- A one-way valve for a pool robot, used in two places: on the suction mouth and under the drain.
- Datum: a line of three 2.9 mm screws, 34 mm apart. A bar 9 mm wide clamps the flap along this line.
- Suction mouth: the opening runs from 5.8 to 23.2 mm ahead of the line and is 99.4 mm long. Its lip ends 25.3 mm ahead and 51.8 mm to each side of the middle screw.
- Drain: slots from 7.5 to 21.5 mm ahead, within 48 mm to each side.
- Room: 7 mm behind the line, 29 mm ahead, 60 mm to each side.
- Motion: 60 l/min opens it to about 50 degrees on the mouth; it falls shut when flow stops. On the drain, 3 kPa holds it shut.
- Chlorinated water, 5 to 35 °C. 60,000 a year.

A flap that bends needs no hinge pin for grit to jam. Silicone sheet stays soft in cold, chlorinated water, and a flat shape can be cut with a rule die instead of moulded. One outline covers both openings.

It measures 107 x 32 mm with 4 mm corners. The free edge lies 27 mm ahead of the screws, so it passes the mouth's lip by 1.7 mm, as do the two ends. Three 3.3 mm holes clear the screws.

Thickness is 1 mm. From the bar's edge, 22.5 mm is free to bend. With a modulus near 2 MPa, lifting the edge by 17 mm takes about 0.08 N at the edge itself, or 0.27 N spread over the opening, which lies nearer the bar. The flow enters the mouth at nearly 0.6 m/s, and its dynamic pressure over the opening gives about 0.28 N, only just enough to open the flap to 50 degrees. A stiffer sheet would open less, so the angle at 60 l/min is to be tested. Shutting without leakage is to be tested.

The model, in OpenSCAD:

```openscad
// Inlet flap. The line of screws is at x = -36.5, and +x points ahead, to the free edge.

$fn = 96;

clear_d = 3.3;
mouth_x = -22;
mouth_w = 18;
flap_l = 107;
flap_r = 4;
flap_t = 1;
flap_screw_x = -36.5;
flap_screw_ys = [-34, 0, 34];
flap_x0 = flap_screw_x - 5;
flap_x1 = mouth_x + mouth_w / 2 + 3.5;

module flap() {
    linear_extrude(flap_t)
        difference() {
            translate([flap_x0, -flap_l / 2])
                offset(r = flap_r) offset(delta = -flap_r)
                    square([flap_x1 - flap_x0, flap_l]);
            for (y = flap_screw_ys)
                translate([flap_screw_x, y])
                    circle(d = clear_d);
        }
}

flap();
```
